The last piece of a palletizing robot; customers bolt their grippers to it.

- Tool side: ISO 9409-1-125-6-M10, 160 mm across, 80 H7 pilot, six M10 on 125 mm, 10 H7 dowel hole. That hole is 0°; angles run anticlockwise seen from above.
- Datum above: the reducer's output face, 124 mm across, with twelve M8 threads, 18 mm deep, on a 100 mm circle from 15°.
- The output has a 6 mm reamed hole at radius 52 mm, 240°, for clocking.
- Grease leaves the output by a 5 mm hole at radius 56 mm, 60°, and needs a closable outlet that can be reached.
- For zeroing, an 8 mm gauge pin arrives radially at 123.75°, 16 mm below the datum.
- The reducer's fixed case begins 8 mm above the datum.
- 180 kg, and 1,300 N m about the axis. Damp hall; 400 a year.

The standard fixes the lower face and the reducer the upper one. What remains is to carry 1,300 N m between them. A C45 disc turned from bar gives robust threads for repeated gripper changes, and nickel keeps the damp off.

The disc is 24 mm thick between the two faces. A rim rises 4 mm round the output and centres on its 124 mm outside, with 4 mm left to the fixed case.

Twelve M8 screws go up from the tool side, their heads sunk 8.5 mm so that the tool face stays flat. They are class 12.9, and tightened to 37 N m they pull 23 kN each; at a friction of 0.15 and a 50 mm radius they hold 2.1 kN m. The 6 mm hole takes a pin that only clocks the flange.

The M10 holes are drilled 19 mm deep and do not break through. Grease enters from above and leaves through the outer edge by an M8 x 1 thread, where a plug can be reached with a gripper on. Liquid gasket round the grease hole seals the joint between output and flange. The reamed gauge hole lies in the same edge.

The model, in CadQuery:

```python
"""Tool flange. z = 0 is the tool face, and z points up; the brief's datum, the reducer's output face, lies at z = 24."""

import math
import cadquery as cq

FLANGE_DROP = 230
LEAD = 0.8
PITCH = {3: 0.5, 4: 0.7, 5: 0.8, 6: 1, 8: 1.25, 10: 1.5, 12: 1.75, 16: 2, 20: 2.5, 24: 3}
CLEAR = {3: 3.4, 4: 4.5, 5: 5.5, 6: 6.6, 8: 9, 10: 11, 12: 13.5, 16: 17.5, 20: 22}
HEAD = {3: 5.5, 4: 7, 5: 8.5, 6: 10, 8: 13, 10: 16, 12: 18, 16: 24, 20: 30}  # ISO 4762
DOWELS = {"Flange dowel": (6, 8), "Dowel": (10, 10)}  # diameter, depth: how far it is pressed in
ZERO_PIN, ZERO_DEPTH = 8, 10  # each axis is zeroed by a gauge pin in two reamed holes
UP, DOWN = (0, 0, 1), (0, 0, -1)


def polar(r, angle):
    return r * math.cos(math.radians(angle)), r * math.sin(math.radians(angle))


def drill(at, out, d, depth, thread=0, pitch=0):
    """A blind hole with the drill's cone; thread: tapped depth."""
    r = d / 2
    wall = [(0, 2), (r, 2)]
    if thread:
        wall.append((r, -thread))
        r -= pitch / 2
        wall.append((r, -thread))
    wall += [(r, -depth), (0, -depth - 0.6 * r)]
    tool = cq.Workplane("XZ").polyline(wall).close().revolve(360, (0, 0, 0), (0, 1, 0))
    return cq.Workplane(obj=tool.val().moved(cq.Plane(origin=at, normal=out).location))


def sunk(places, size):
    """Clearance holes, counterbored for cap screws."""
    return places.cboreHole(CLEAR[size], HEAD[size] + (1 if size < 12 else 2), size + 0.5)


def dowel_hole(at, out, dowel="Dowel"):
    """Blind, reamed hole for one end of a dowel."""
    d, depth = DOWELS[dowel]
    return drill(at, out, d, depth)


def radial(r, angle, z, d, depth, thread=0, pitch=0):
    """A hole toward the z axis."""
    return drill((*polar(r, angle), z), (*polar(1, angle), 0), d, depth, thread, pitch)


TUB_FACE = -128
WRIST_SCREWS = 16
WRIST_ADAPTER_T = 22
WRIST_OUTPUT_D, WRIST_OUTPUT_FACE, WRIST_OUTPUT_SCREWS = 124, -56, (100, 12, 15)  # circle, count, first angle
WRIST_PASSAGE, FLANGE_DOWEL = (56, 60), polar(52, 240)  # grease crosses the reducer at this radius and angle, and leaves by the flange's rim
FLANGE_T = FLANGE_DROP + TUB_FACE - WRIST_ADAPTER_T + WRIST_OUTPUT_FACE
WRIST_ZERO = 90 + 540 / WRIST_SCREWS
FLANGE_ZERO_Z = 8
TOOL_PCD = 125  # ISO 9409-1-125-6-M10: pilot 80 H7, dowel 10 H7

# (radius, z) along turned steps, with a lead-in on every outer corner
top = FLANGE_T + 4
recess_r = WRIST_OUTPUT_D / 2
section = [
    (0, 8), (40, 8), (40, LEAD), (40 + LEAD, 0),
    (80 - LEAD, 0), (80, LEAD), (80, 16 - LEAD), (80 - LEAD, 16),
    (74, 16), (74, top - LEAD), (74 - LEAD, top),
    (recess_r + LEAD, top), (recess_r, top - LEAD), (recess_r, FLANGE_T), (0, FLANGE_T),
]
piece = cq.Workplane("XZ").polyline(section).close().revolve(360, (0, 0, 0), (0, 1, 0))

tool_face = cq.Workplane(cq.Plane(origin=(0, 0, 0), xDir=(1, 0, 0), normal=DOWN))
output_face = cq.Workplane("XY", origin=(0, 0, FLANGE_T))

circle, count, first_angle = WRIST_OUTPUT_SCREWS
piece = sunk(piece.copyWorkplane(tool_face).polarArray(circle / 2, first_angle, 360, count), 8)

piece = piece.copyWorkplane(tool_face).polarArray(TOOL_PCD / 2, 30, 360, 6).hole(10 - PITCH[10], 19)
piece = piece.copyWorkplane(tool_face).polarArray(TOOL_PCD / 2, 30, 360, 6).hole(10, 16)

piece = (
    piece
    .cut(dowel_hole((TOOL_PCD / 2, 0, 0), DOWN))
    .cut(dowel_hole((*FLANGE_DOWEL, FLANGE_T), UP, "Flange dowel"))
    .cut(radial(80, WRIST_ZERO, FLANGE_ZERO_Z, ZERO_PIN, ZERO_DEPTH))
    .cut(radial(79.8, WRIST_PASSAGE[1], 8, 8, 25, 10, 1))
)
piece = piece.copyWorkplane(output_face).pushPoints([polar(*WRIST_PASSAGE)]).hole(5, FLANGE_T - 8)

result = piece
```
